This rail sticks out behind a ball launcher and carries one side of the ball trough and of the pusher. Its only support is the post at its front end, 12.7 mm square, whose top leans 10.7 degrees back toward the rail. It is welded to that post.

Distances run back from the post's face at the rail's mid-height:
- trough: level M4 bolts at 73 and 203 mm, from the inner side, nuts outside
- ball gate: M4 screws from below at 224 and 240 mm, into a foot on top
- guide-rod posts: M4 screws from below at 258 and 438 mm, into 12 mm wide feet on top; the rods are set parallel at assembly
- two cross bars, 12.7 mm square, welded under the rail at 352.4 and 453.7 mm

Load: 8 N at 340 mm, three times that on a bump. Two a year.

This is a cantilever, so depth matters more than width. I take 6061 tube 12.7 mm wide and 19.05 mm deep with a 1.6 mm wall. It is 2.8 times as stiff in the vertical as a 12.7 mm square tube of that wall. On a bump the post end sees 24 N × 0.34 m = 8.2 N m, and over 437 mm³ that is 19 MPa. The weld there softens 6061-T6 to a yield of 80 MPa or so, still four times that.

The front is sawn at 10.7 degrees to lie on the post. The rear is square at 460 mm, flush with the last cross bar.

Screws from below pass an 8 mm hole in the bottom wall and bear inside the top wall. Under the gate the top holes are 4.5 mm. Under the rod posts they are 4.8 mm, which gives M4 screws 0.8 mm of play for lining up the rods. The trough's bolts cross the whole tube, so the inner wall is opened to 6.5 mm for a sleeve that keeps the sides from crushing.

The part in CadQuery (millimetres):

```python
"""Near feed rail. x = 0 is the middle of its length and +x runs forward to the post; y is up, and the trough is on the -z side."""

import math
import cadquery as cq

SIDES = (-1, 1)
TUBE = 12.7
TUBE_L = 19.05
TUBE_WALL = 1.6
CLEAR = {3: 3.4, 4: 4.5, 5: 5.5}
SLEEVE_HOLE, HEAD_HOLE = {4: 6.5, 5: 8.1}, {3: 6.5, 4: 8, 5: 9}  # in one wall only
WHEEL_D = 127
AXLE_Z = WHEEL_D / 2
BLOCK_H = 18
DECK_Z = AXLE_Z - BLOCK_H
FLY_X = 310
FLY_D = 132
FLY_GAP = 125
STAND_H = 128
STAND_TOP = DECK_Z + STAND_H
LOWER_Z = STAND_TOP + BLOCK_H
UPPER_Z = LOWER_Z + FLY_D + FLY_GAP
CRADLE_TOP = UPPER_Z - BLOCK_H
SILL_Z = 210
POST_FOOT, POST_HEAD = 35, 73  # the cradle's posts lean apart
POST_Z = (SILL_Z + TUBE / 2, CRADLE_TOP - TUBE)
POST_LEAN = math.degrees(math.atan2(POST_HEAD - POST_FOOT, POST_Z[1] - POST_Z[0]))
FEED_Z, FEED_REAR = 325, -212
ALIGN = 0.8  # play in which the guide-rod posts are brought in line before they are screwed fast
TROUGH_SCREWS = (45, 175)
GATE_SCREWS = (8, 24)


def post_x(z):
    """How far the middle of a cradle post stands from the flywheels' axis at that height."""
    return POST_FOOT + (z - POST_Z[0]) * math.tan(math.radians(POST_LEAN))


POST_FACE = TUBE / 2 / math.cos(math.radians(POST_LEAN))
FEED_FRONT = FLY_X - post_x(FEED_Z) - POST_FACE
FEED_MID = (FEED_REAR + FEED_FRONT) / 2
GUIDE_ENDS = (-168, -32)
ROD_POST_SCREW = 22

ROD_POST_SCREWS = [x + s * ROD_POST_SCREW for x, s in zip(GUIDE_ENDS, SIDES)]
ROD_POST_HOLES = [(x - FEED_MID, 0) for x in ROD_POST_SCREWS]
GATE_HOLES = [(x - FEED_MID, 0) for x in GATE_SCREWS]
TROUGH_HOLES = [(x - FEED_MID, 0) for x in TROUGH_SCREWS]


def bores(plane, places, d, depth):
    return cq.Workplane(plane).pushPoints(places).circle(d / 2).extrude(depth)


def make_near_feed_rail():
    end = (FEED_FRONT - FEED_REAR) / 2
    side = TUBE_L / 2
    mitre = side * math.tan(math.radians(POST_LEAN))
    return (
        cq.Workplane("XY")
        .polyline([(-end, -side), (end + mitre, -side), (end - mitre, side), (-end, side)])
        .close()
        .extrude(TUBE / 2, both=True)
        .cut(
            cq.Workplane("YZ")
            .rect(TUBE_L - 2 * TUBE_WALL, TUBE - 2 * TUBE_WALL)
            .extrude(end + TUBE_L, both=True)
        )
        # with play, so that the rods can be set parallel
        .cut(bores("XZ", ROD_POST_HOLES, 4 + ALIGN, -TUBE_L))
        .cut(bores("XZ", ROD_POST_HOLES, HEAD_HOLE[4], TUBE_L))
        .cut(bores("XZ", GATE_HOLES, CLEAR[4], -TUBE_L))
        .cut(bores("XZ", GATE_HOLES, HEAD_HOLE[4], TUBE_L))
        .cut(bores("XY", TROUGH_HOLES, CLEAR[4], TUBE_L))
        .cut(bores("XY", TROUGH_HOLES, SLEEVE_HOLE[4], -TUBE_L))
    )


result = make_near_feed_rail()
```
